The upper surface of a drone's right outer wing is wanted, 30 a year. From the root's leading edge, the panel is 1060 mm long with a straight trailing edge at 305 mm. Its leading edge curves back by 38 mm at 400, 103 mm at 800 and 185 mm at the end. The section is 10 % thick with about 2.6 % camber. Spars carry the bending. Ribs and lengthwise stiffeners, up to about 100 mm apart, support the surface, and it meets its lower partner along the leading edge over a strip 8 mm deep. An aileron fills the rear from 150 to 870 mm, hinged at 250 mm. A flush servo cover, 61 x 52 mm, is centred at 436.5 and 198 mm. Air loads reach 0.53 kPa at 3 g, from -10 to +40 °C in full sun.

With bending left to the spars, the surface only has to hold its shape between supports. At 0.53 kPa and 100 mm of free width, a 0.8 mm sheet sees 0.5 x 0.00053 x 100² / 0.8² = 4.1 MPa, which is little for ASA. ASA also stands sunlight well.

The shape curves gently and has no undercut. One heated sheet over a former gives it whole, and 30 a year need only a simple former. A router then trims the edges and openings.

Along the leading edge the flange is cut off. That leaves a flat of one sheet's thickness, which meets the lower skin across a thin bond line.

The aileron's opening starts 3.5 mm ahead of the hinge, so the edge covers the aileron's round nose. It is 2.3 mm longer than the aileron at each end. The cover's opening leaves a 0.4 mm gap all round. Inside corners are rounded.

The model, in FreeCAD:

```python
"""Right upper wing skin."""

import math

import FreeCAD as App
import Part
from FreeCAD import Vector

GLUE = 0.1  # bond line
RIM = 0.15 / 2  # each half shell's share of the bond line between them
SEAM = 0.4  # gap round hatches and covers
SPAN = 3500
CHORD = 305
SKIN = 0.8
NACELLE_X, KEEL_HALF = 592, 24
OUTER_ROOT = NACELLE_X + KEEL_HALF + 1
OUTER_LENGTH = SPAN / 2 - OUTER_ROOT
WING_TIP_SEAM = 1060
CAMBER, THICKNESS = 0.025, 0.1
# rows: x, leading edge, trailing edge
OUTER_ROWS = ((0, 0, CHORD), (200, 14, CHORD), (400, 38, CHORD), (600, 68, CHORD), (800, 103, CHORD), (950, 143, CHORD),
              (WING_TIP_SEAM, 185, CHORD), (1100, 216, 303), (1122, 246, 299), (OUTER_LENGTH, 276, 293))
AILERON_XS = (150, 510, 870)
FLAP_GAP = 0.8
COVE = 3.5
AILERON_HINGE_Y = 250
AILERON_COVER = ((406, 467), (172, 224))


def spaced(start, stop, step):
    count = max(math.ceil(abs(stop - start) / step), 2)
    return [start + (stop - start) * k / count for k in range(count + 1)]


def blend(rows, at):
    """The rows' values at a place, on curves that pass through them and never overshoot."""
    k = min(max(sum(row[0] <= at for row in rows) - 1, 0), len(rows) - 2)
    step = rows[k + 1][0] - rows[k][0]
    t = (at - rows[k][0]) / step
    values = []
    for column in range(1, len(rows[0])):
        rates = [(b[column] - a[column]) / (b[0] - a[0]) for a, b in zip(rows, rows[1:])]
        slopes = [rates[0], *(2 * p * q / (p + q) if p * q > 0 else 0 for p, q in zip(rates, rates[1:])), rates[-1]]
        values.append((1 + 2 * t) * (1 - t) ** 2 * rows[k][column] + t * t * (3 - 2 * t) * rows[k + 1][column]
                      + t * (1 - t) * step * ((1 - t) * slopes[k] - t * slopes[k + 1]))
    return values


def foil_point(x, s, side, out):
    """A point at the share s of the chord, that far outside the skin's inner face."""
    nose, tail = blend(OUTER_ROWS, x)

    def inner(root):
        f = root * root
        half = 5 * THICKNESS * (0.2969 * root - 0.126 * f - 0.3516 * f ** 2 + 0.2843 * f ** 3 - 0.1036 * f ** 4)  # NACA four-digit
        return Vector(x, nose + SKIN, 0) + Vector(0, f, CAMBER * f * (1 - f) * (5.6 - 3.2 * f) + side * half) * (tail - nose - SKIN)

    along = inner(s ** 0.5 + 1e-4) - inner(s ** 0.5 - 1e-4)
    along.normalize()
    return inner(s ** 0.5) + Vector(0, -along.z * (1 - s ** 4), along.y) * (side * out)


def foil_edge(x, side, out, rim):
    """The upper or lower curve, from the leading edge to the trailing edge; it stays rim off the chord plane."""
    count = 14
    points = [foil_point(x, (k / count) ** 2, side, out) for k in range(count + 1)]
    points = [Vector(p.x, p.y, side * max(side * p.z, rim)) for p in points]
    curve = Part.BSplineCurve()
    curve.interpolate(Points=points, Parameters=[float(k) for k in range(count + 1)])
    return curve


def foil_skin(x0, x1, side, step):
    """Its nose has a flat of one thickness, where the flange is cut off"""
    sections = []
    for x in spaced(x0, x1, step):
        outer, inner = foil_edge(x, side, SKIN, SKIN), foil_edge(x, side, 0, RIM)
        corner = Vector(x, outer.StartPoint.y, side * RIM)
        sections.append(Part.Wire([
            outer.toShape(),
            Part.LineSegment(outer.EndPoint, inner.EndPoint).toShape(),
            inner.toShape(),
            Part.LineSegment(inner.StartPoint, corner).toShape(),
            Part.LineSegment(corner, outer.StartPoint).toShape(),
        ]))
    return Part.makeLoft(sections, True, False, False, 8)


def rounded_opening(x0, x1, y0, y1, radius):
    box = Part.makeBox(x1 - x0, y1 - y0, 80, Vector(x0, y0, -40))
    return box.makeFillet(radius, [e for e in box.Edges if e.BoundBox.ZLength > 1])


def cover_opening(grow=0):
    xs, ys = AILERON_COVER
    return rounded_opening(xs[0] - grow, xs[1] + grow, ys[0] - grow, ys[1] + grow, 4 + grow)


def aileron_opening():
    margin = FLAP_GAP + 1.5
    y = AILERON_HINGE_Y - COVE
    return rounded_opening(AILERON_XS[0] - margin, AILERON_XS[2] + margin, y, y + 100, 1.6)


side = 1

skin = foil_skin(2 * GLUE, WING_TIP_SEAM - 2 * GLUE, side, 50)
skin = skin.cut(aileron_opening()).cut(cover_opening(SEAM))

result = skin.mirror(Vector(0, 0, 0), Vector(1, 0, 0))
Part.show(result)
```
